- Core of a hand pipette, aligning volume nut, counter, plunger stops and cylinder. 50,000 a year, 5 to 40 °C.
- z counts from the handle's lower rim, x and y from the plunger axis, y rearward.
- Threads on the axis: cylinder M15 × 0.75, z 6 to 13.6; stop sleeve M14 × 0.75, to 26.4.
- The stop sleeve's friction ring, an O-ring 10 × 1.5, rubs in the 12.6 mm bore at z 29.6.
- Knurled 9 mm nut, its flange sprung upward against z 51.
- Rear access: blade at z 34, screw clip at 49.
- 1 mm axles: (0, −9), (3.92, −12.92); wheels start at z 56.9.
- Bridge underside z 78.5; drive hub from 77.3, pushed down at assembly.
- 2 mm ejector rods: (±7, −6.8); springs stand at z 55.
- Handle: screws at z 41 and 49, seat y −14.2; 21.4 mm wide inside. Grip jaws: z 23, 16.5 mm apart.
- Loads: cylinder 50 N up, sleeve 40 N down, nut 0.3 N·m, bridge 21 N rearward at z 79.5.

Nut, axles, cylinder and stops must stay in line under a 50 N stab and a 40 N thumb, so one piece locates them all. It is injection moulded in PBT-GF30, whose glass stiffens it.

Both threads share one pitch, so a single core unscrews from both, and the M14 part passes the 14.19 mm crests of the M15. The barrel, 16.4 mm outside, leaves 1.2 mm round the M14 thread. The nut enters from below and its flange meets a ledge, so the spring keeps it seated.

The 21 N on the bridge acts 24.5 mm above the platform: 21 × 24.5 = 515 N·mm. A curved wall, 1.5 mm thick at its foot, therefore ties the two slim posts to the rear one. Two ribs on it end 0.1 mm under the hub and take the assembly push.

The slim posts end in 1.6 mm pegs, melted over the bridge; the rear post takes a screw. Two barbs, 17.5 mm across, catch the grip's jaws by 0.5 mm a side.

The part in build123d (millimetres):

```python
"""Frame."""

from math import cos, radians, sin
from build123d import *

DRAFT = 0.6
PRESS = 0.04
PITCH = 0.635
OVERRUN = 0.2
STROKE = 20 * PITCH + 0.06
OVER = OVERRUN * PITCH
SCREW_L = 6.5
PILOT_D = 1.8
BOSS_D = 4.4
FRONT_SCREWS = (41, 49)
LUG_Y = -14.2
RIBS = [(2, 0, 9.4), (23, -0.9, 8.25), (51.5, -3.4, 9), (85, -1.4, 9)]
BARB_Z, BARB_X, BARB_L = RIBS[1][0], 8.75, 2.8  # the second rib snaps over two barbs on the frame
FRAME_Z = 6
BARREL_R = 8.2
SOCKET_R = 8.6
CYLINDER_THREAD = 15
CAGE_THREAD = 14
FINE = 0.75  # one pitch for both threads, so that one core unscrews from the frame; M14 passes the 14.19 crests of M15
SOCKET_TOP, PLATFORM, PLATE, BRACE_R, BRACE_T = 13.6, 55, 2, 9.2, 1.5
BRIDGE_Z = 78.5
POST_Y = 9.8
COLUMNS = [(-8.8, -2), (8.8, -2)]
STAKE_R, STAKE_H = 1.3, 0.9
NUT_D = 9
NUT_L = 8
NUT_LEAD = 2.5
NUT_FLANGE = 1.5
SCREW_TAIL = 2
CLIP_D = 11
CLIP_T = 0.7
NUT_Z = PLATFORM + NUT_LEAD - NUT_L
SCREW_Z, CLIP_Z = NUT_Z - SCREW_TAIL - OVER, NUT_Z - CLIP_T - OVER
HEAD_H = 1.5
ROD_Z = SCREW_Z - HEAD_H
FIRST_STOP = ROD_Z - STROKE
WASHER_T = 1.5
PLUG_T = 3
BLOW_SPRING = (0.8, 7.5, 6, 21, 15)
BLOW_SPRING_Z = FIRST_STOP - WASHER_T - BLOW_SPRING[4]
CAGE_Z = BLOW_SPRING_Z - PLUG_T
PORT_Z = 34
PORT_D = 3.5
CAGE_THREAD_L = 12
NECK_BORE_R = 6.3
CAGE_THREAD_TOP = CAGE_Z + CAGE_THREAD_L + FINE
BARREL_BORE = [(NECK_BORE_R, CAGE_THREAD_TOP + 1), (NECK_BORE_R - 0.22, NUT_Z + NUT_FLANGE)]
DIGIT_Z = 56.9
AXLE_D = 1
AXLE_PLAY = 0.06
BACKLASH = 0.16  # a tooth is thinner by so many modules
DRIVE_GEAR, DRIVE_PINION = (0.3, 50, -0.3, BACKLASH), (0.3, 10, 0.3, BACKLASH)  # module, teeth, shift, backlash
DIGIT_GEAR, CARRY_GEAR = (0.4, 20, -0.2, 0), (0.4, 8, 0.2, BACKLASH)
COUNTER_Y = -DRIVE_GEAR[0] * (DRIVE_GEAR[1] + DRIVE_PINION[1]) / 2
CARRY_ANGLE, CARRY_REACH = -45, DIGIT_GEAR[0] * (DIGIT_GEAR[1] + CARRY_GEAR[1]) / 2
CARRY, CARRY_AXLE, CARRY_SEAT = [(r * cos(radians(CARRY_ANGLE)), COUNTER_Y + r * sin(radians(CARRY_ANGLE)))
                                 for r in (CARRY_REACH, CARRY_REACH - AXLE_PLAY / 2, CARRY_REACH - AXLE_PLAY)]
AXLE_Z = PLATFORM - 0.8
HUB_Z = BRIDGE_Z - 1.2
EJECTOR_D = 2
RODS = [(-7, -6.8), (7, -6.8)]
PEG_R = 0.8


def spin(points, mode=Mode.ADD):
    """Revolves a profile of (radius, height) about Z."""
    with BuildSketch(Plane.XZ) as profile:
        with BuildLine():
            Polyline(*points, close=True)
        make_face()
    return revolve(profile.sketch, Axis.Z, mode=mode)


def pins(places, radius, start, end, taper=0, mode=Mode.ADD):
    """Upright round pins, or holes, that narrow from one height to another."""
    with BuildSketch(Plane.XY.offset(start)) as plan:
        with Locations(*places):
            Circle(radius)
    return extrude(plan.sketch, end - start, taper=taper, mode=mode)


staked = True

under, pilot = PLATFORM - PLATE, PILOT_D / 2 + 0.05  # wider pilots in the filled grade
with BuildPart() as frame:
    spin([(CYLINDER_THREAD / 2, FRAME_Z), (SOCKET_R, FRAME_Z), (SOCKET_R, SOCKET_TOP), (BARREL_R, SOCKET_TOP + 1), (BARREL_R, PLATFORM),
          (NUT_D / 2 - PRESS, PLATFORM), (NUT_D / 2 - PRESS, NUT_Z + NUT_FLANGE), *BARREL_BORE[::-1],
          (NECK_BORE_R + 0.25, CAGE_THREAD_TOP), (CAGE_THREAD / 2, CAGE_THREAD_TOP), (CAGE_THREAD / 2, SOCKET_TOP), (CYLINDER_THREAD / 2, SOCKET_TOP)])
    for z, width, height in ((PORT_Z, 2 * PORT_D, PORT_D), (CLIP_Z + CLIP_T / 2, CLIP_D + 0.3, 2 * CLIP_T)):  # ways in for the blade and the stop clip
        with Locations((0, BARREL_R, z)):
            Box(width, 2 * BARREL_R, height, mode=Mode.SUBTRACT)
    with BuildSketch(Plane.XY.offset(under)) as plan:
        side = [(5.2, -15.2), (9.6, -8.4), (10.4, -1), (7.5, 7.5), (2, 12.6)]
        Polygon(*side, *[(-x, y) for x, y in side[::-1]], align=None)
        fillet(plan.vertices(), 2)
        Circle(BARREL_R - 1, mode=Mode.SUBTRACT)
    extrude(amount=PLATE)
    with BuildSketch(Plane.XZ.offset(-LUG_Y)):  # lug for the handle's screws
        with Locations((0, FRONT_SCREWS[0] + 5.4)):
            SlotOverall(15, BOSS_D - 0.2, rotation=90)
    extrude(amount=LUG_Y + BARREL_R - 0.6, taper=-DRAFT)
    with BuildSketch(Plane.XZ.offset(-LUG_Y)):
        with Locations(*[(0, z) for z in FRONT_SCREWS]):
            Circle(pilot)
    extrude(amount=0.5 - SCREW_L, mode=Mode.SUBTRACT)
    with BuildSketch(Plane.XY.offset(BARB_Z - 1)):  # barbs for the grip
        Polygon((BARREL_R - 0.6, 0), (BARB_X, 0), (BARB_X - 0.02, 0.6), (BARREL_R - 0.6, BARB_L), align=None)
        mirror(about=Plane.YZ)
    extrude(amount=3)
    with BuildSketch(Plane.XY.offset(PLATFORM)):  # a wall braces the posts; its two ribs bear the drive hub while the drive sleeve is snapped onto it from above
        Circle(BRACE_R)
        Circle(BRACE_R - BRACE_T, mode=Mode.SUBTRACT)
        with Locations((0, COLUMNS[0][1])):
            Rectangle(30, 30, align=(Align.CENTER, Align.MIN), mode=Mode.INTERSECT)
        with Locations((-6.5, 1), (6.5, 1)):
            Rectangle(3.8, BRACE_T)
    extrude(amount=HUB_Z - 0.1 - PLATFORM, taper=DRAFT)
    pins([(0, POST_Y)], BOSS_D / 2 + 0.05, PLATFORM, BRIDGE_Z, DRAFT)
    pins([(0, POST_Y)], pilot, BRIDGE_Z - SCREW_L + 1, BRIDGE_Z, mode=Mode.SUBTRACT)
    pins(COLUMNS, 1.45, PLATFORM, BRIDGE_Z, DRAFT)
    pins(COLUMNS, PEG_R, BRIDGE_Z, BRIDGE_Z + PLATE)
    head = STAKE_R if staked else PEG_R  # the pegs' ends are melted over the bridge
    pins(COLUMNS, head, BRIDGE_Z + PLATE, BRIDGE_Z + PLATE + STAKE_H * (STAKE_R / head) ** 2)
    pins([(0, COUNTER_Y)], 1.6, PLATFORM, DIGIT_Z)
    pins([CARRY_SEAT], 1.4, PLATFORM, DIGIT_Z)
    pins([(0, COUNTER_Y), CARRY_SEAT], (AXLE_D + AXLE_PLAY) / 2, AXLE_Z, DIGIT_Z, mode=Mode.SUBTRACT)
    pins(RODS, EJECTOR_D / 2 + 0.1, under, PLATFORM, mode=Mode.SUBTRACT)

result = frame.part
```
